The body of a delivery robot stands on mounts well outside its narrow steel frame. At the front, something must reach out from the frame to two of them. That is your part, 20 a year.

Measure from the robot's centre line and the deck's underside. The frame's two rails are steel, 25 wide and 40 high, at ±110; their tops are 1.5 below the deck, and their square front ends meet your part's rear face. The body's screws stand at ±251.6, 12.5 ahead of the rails' front ends. They are M6 × 65 with 10 mm cap heads, put in from below, and their heads must bear within 2 mm of the deck's underside. The 3 mm aluminium deck lies on top of your part.

Stay within ±290 and 40 mm below the deck. A person leaning on the roof can put 300 N on one mount. Spray and road salt come from below.

Each mount hangs 129 mm outside its rail, so 300 N gives 39 N m at the rail's side. A 25 × 25 × 1.5 steel square tube has about 1.0 cm³ there, so the stress is 39 MPa, of 235. Sawn tube needs no tooling and welds straight onto the rails' ends. It is powder coated with the frame. The powder hardly reaches inside, and salt water can get in through the holes below and the open ends. After coating, the inside must therefore be sprayed with cavity wax, and the ends shut with plastic tube plugs.

One piece, 548 mm long, runs across both rails. The tube then passes the bending of a loaded overhang on to the other rail, and one weld doesn't carry it alone.

The screw heads must sit close under the deck. Each mount therefore has two holes in line: 12 mm in the lower wall, which lets the head and its key through, and 7.5 mm in the upper wall, where the head bears. The 1.5 mm wall puts it 1.5 mm below the deck. Clamping through both walls would squash the tube. The ends run 22 mm past the screws.

The model, in CadQuery:

```python
"""Front bar, drawn about the middle of the tube: the deck's underside is at z = 12.5, and the rails meet the face at y = 12.5."""

import math
import cadquery as cq

FLANK_CREST = (307, -250, 320)
FLANK_ACROSS = 9600
TUBE = 25
TUBE_WALL = 1.5
TUBE_R = 2
OUTRIGGER_END, OUTRIGGER_HOLES = 22, (7.5, 12)  # beyond a body mount; for its screw's shank and head
FRONT_MOUNT_Y, SIDE_MOUNT_REACH = -340, 55
SIDES = (1, -1)

# The mount reaches square in from the curved flank
flank_angle = math.asin((FRONT_MOUNT_Y - FLANK_CREST[1]) / FLANK_ACROSS)
FRONT_BOSS_X = FLANK_CREST[0] - FLANK_ACROSS + (FLANK_ACROSS - SIDE_MOUNT_REACH) * math.cos(flank_angle)
FRONT_BAR_HALF = round(FRONT_BOSS_X) + OUTRIGGER_END


def frame_tube(length, height=TUBE, wall=TUBE_WALL, r=TUBE_R):
    outer = cq.Workplane("XY").box(length, TUBE, height).edges("|X").fillet(r)
    inner = cq.Workplane("XY").box(length, TUBE - 2 * wall, height - 2 * wall).edges("|X").fillet(r - wall)
    return outer.cut(inner)


mounts = [(s * FRONT_BOSS_X, 0) for s in SIDES]

shank, head = OUTRIGGER_HOLES
bar = frame_tube(2 * FRONT_BAR_HALF)
for z, d in ((TUBE / 2, shank), (-TUBE / 2, head)):
    holes = cq.Workplane("XY", origin=(0, 0, z)).pushPoints(mounts).circle(d / 2).extrude(3, both=True)
    bar = bar.cut(holes)

result = bar
```
